A microphone cradle hangs on elastic cords inside a cage of two rings, and this is the top one. The datum is the cage's axis, at your lower face.

- The lower ring's top face is 13.7 mm below yours. It has seats 0.5 mm deep at a radius of 46 mm, at 45, 135, 225 and 315 degrees, where M2 screws come up 3.5 mm past its face.
- A bracket fills the gap at the rear (90 degrees). Two M2 × 8 screws go down into it at a radius of 46 mm, 10.5 degrees either side.
- One 2.5 mm cord pulls 1.8 N. It must rise from your ring to four hooks, at the same angles as the seats, 36 mm from the axis and 19 mm up. Its ends have tips 3 mm thick and 7 long, which your ring must hold, and it must be renewable.
- The cradle reaches a radius of 38.1 mm and needs 3 mm of room.

Keep it light; 200,000 a year.

Aluminium A380, die cast, gives thin walls and a smooth cord path in one light piece. The ring is 100 mm outside and 6.8 high, and opens to 84 mm at its narrowest, 3.9 mm clear of the cradle.

The cord runs in grooves in the rim, so it can be laced from outside. It leaves upward through 4 mm holes, 15.5 degrees either side of each hook. Cast saddles carry it along the groove. At each hole it turns over a round bead, and the hole's mouth is rounded to 0.5 mm against chafing. The rear groove is two pockets for the tips, which are too thick to pass the last beads.

The grooves stop short of the hook angles. There the ring is solid and carries four posts down to the lower ring. They taper from 4.5 to 4.0 mm for draft, reach 0.5 mm into its seats, and are tapped M2. Four slides form the grooves. The two bracket screws sit in counterbores.

CAD program (CadQuery, mm):

```python
"""Upper ring."""

import cadquery as cq
from math import cos, hypot, radians, sin, tan

edge_r = 0.5
ring_outer, ring_inner, ring_h, ring_gap, ring_edge = (50, 48.9), (42.8, 42), 6.8, 13.7, 0.3
groove_h, groove_draft = 3.7, 4
ring_land = 1.4  # a nearly upright band at the parting, for the gate
saddle_r, saddle_w, saddle_angles, pocket_angle = 46.5, 1.6, (-21, -7, 7, 21), 17.5
hole_d, hole_r, hole_angle = 4, 46, 29.5
bead_radii, bead_y, bead_z = (1, 0.75), (37.8, 43), 5.1
post_d = 4.5
post_draft = 1
post_seat = 0.5
screw_r, bracket_screw_angle = 46, 10.5
screw_d = 2
screw_hole, counterbore_d, counterbore = 2.4, 4.3, 2.3
core_d, tap_depth, drill_depth = 1.6, 5, 6.2
hook_angles = (45, 135, 225, 315)


def slope(degrees):
    return tan(radians(degrees))


def polar(r, degrees, z=0):
    return cq.Vector(r * cos(radians(degrees)), r * sin(radians(degrees)), z)


post_places = [polar(screw_r, a) for a in hook_angles]
bracket_places = [polar(screw_r, 90 + a) for a in (-bracket_screw_angle, bracket_screw_angle)]


def turned(*points):
    """A solid of revolution about Z from its (radius, height) outline."""
    return cq.Workplane("XZ").polyline(points).close().revolve(360, (0, 0, 0), (0, 1, 0))


def groove(rear=False):
    """The cord groove toward +Y, cored out between saddles that carry the cord."""
    # at the rear it is two pockets for the crimps
    far, r = ring_outer[0] + 12, hole_d / 2 + 0.1
    hole, end = polar(hole_r, 90 - hole_angle), polar(hole_r, 90 - pocket_angle)
    half = lambda at: groove_h / 2 + (at - ring_outer[0]) * slope(groove_draft)
    side = hole + polar(r, -groove_draft)
    tip = side + polar(20, 90 - groove_draft)
    start = end - polar(r, groove_draft) if rear else cq.Vector(0, hole_r - r, 0)
    corner = hole.normalized() * (hole_r - r)

    plan = (
        cq.Workplane("XY")
        .moveTo(side.x, side.y)
        .lineTo(tip.x, tip.y)
        .lineTo(start.x - 1.5 * rear, far)
        .lineTo(start.x, start.y)
    )
    if rear:
        plan = plan.radiusArc(end.normalized() * (hole_r - r), -r)
    cut = plan.radiusArc(corner, hole_r - r).radiusArc(side, -r).close().extrude(ring_h)

    if not rear:
        top, foot = saddle_w / 2, saddle_w / 2 + 5 * slope(groove_draft)
        saddle = (
            cq.Workplane("XY")
            .moveTo(-top, 0)
            .threePointArc((0, top), (top, 0))
            .lineTo(foot, -5)
            .lineTo(-foot, -5)
            .close()
            .extrude(ring_h)
        )
        for angle in saddle_angles[2:]:
            cut = cut.cut(saddle.translate(polar(saddle_r - saddle_w / 2, 90 - angle)))
        cut = (
            cut.edges("|Z")
            .filter(lambda e: 1 < e.Center().x < corner.x - 1
                    and hypot(e.Center().x, e.Center().y) < hole_r - r + 0.01)
            .fillet(0.8)
        )

    band = turned(*[(at, ring_h / 2 + way * half(at))
                    for at, way in ((ring_inner[1], -1), (far, -1), (far, 1), (ring_inner[1], 1))])
    return (
        cut.mirror("YZ", union=True)
        .intersect(band)
        .faces("%CONE")
        .edges()
        .filter(lambda e: hypot(e.Center().x, e.Center().y) < far - 2)
        .fillet(ring_edge + 0.2)
    )


def grooves():
    front = groove()
    return [groove(rear=True), *(front.rotate((0, 0, 0), (0, 0, 1), a) for a in (90, 180, 270))]


def beads():
    """Round bars beside the two holes of the groove toward +Y. The cord turns over them, clear of the holes' lower edges,
    and in the rear pockets the crimps bear on them"""
    x = polar(hole_r, 90 - hole_angle).x - hole_d / 2
    return cq.Workplane("XY").newObject([
        cq.Solid.makeCone(*bead_radii, bead_y[1] - bead_y[0],
                          cq.Vector(at, bead_y[0], bead_z), cq.Vector(0, 1, 0))
        for at in (x, -x)
    ])


def screw_seat():
    r, c, floor = screw_hole / 2, counterbore_d / 2, ring_h - counterbore
    return turned((0, 0), (r, 0), (r + floor * slope(2), floor), (c, floor), (c + counterbore * slope(3), ring_h), (0, ring_h))


def make_ring():
    """What both rings share; z = 0 is the face toward the other ring."""
    ring = (
        turned((ring_inner[0], 0), (ring_outer[0], 0), (ring_outer[0] - ring_land * slope(1), ring_land),
               (ring_outer[1], ring_h), (ring_inner[1], ring_h))
        .faces(">Z")
        .edges(cq.selectors.RadiusNthSelector(-1))
        .fillet(ring_edge)
    )
    for cut in grooves():
        ring = ring.cut(cut)

    hole = turned((0, ring_h / 2), (hole_d / 2 - 0.2, ring_h / 2), (hole_d / 2, ring_h), (0, ring_h))
    for a in hook_angles:
        for side in (-1, 1):
            ring = ring.cut(hole.translate(polar(hole_r, a + side * (45 - hole_angle))))
    ring = ring.faces(">Z").edges("%CIRCLE").filter(lambda e: e.radius() < hole_d).fillet(edge_r)

    bars = beads()
    for a in (0, 90, 180, 270):
        ring = ring.union(bars.rotate((0, 0, 0), (0, 0, 1), a))
    for place in bracket_places:
        ring = ring.cut(screw_seat().translate(place))
    return ring


tapped = True

length, r = ring_gap + post_seat, post_d / 2
ring = make_ring()
post = turned((0, 0), (r + 0.4, 0), (r, -0.4), (r - length * slope(post_draft), -length), (0, -length))
for place in post_places:
    ring = ring.union(post.translate(place))
if tapped:
    s, c = screw_d / 2, core_d / 2
    hole = turned((0, 0), (s, 0), (s, tap_depth), (c, tap_depth), (c, drill_depth), (0, drill_depth + c * slope(31)))
    for place in post_places:
        ring = ring.cut(hole.translate(place + cq.Vector(0, 0, -length)))

result = ring
```
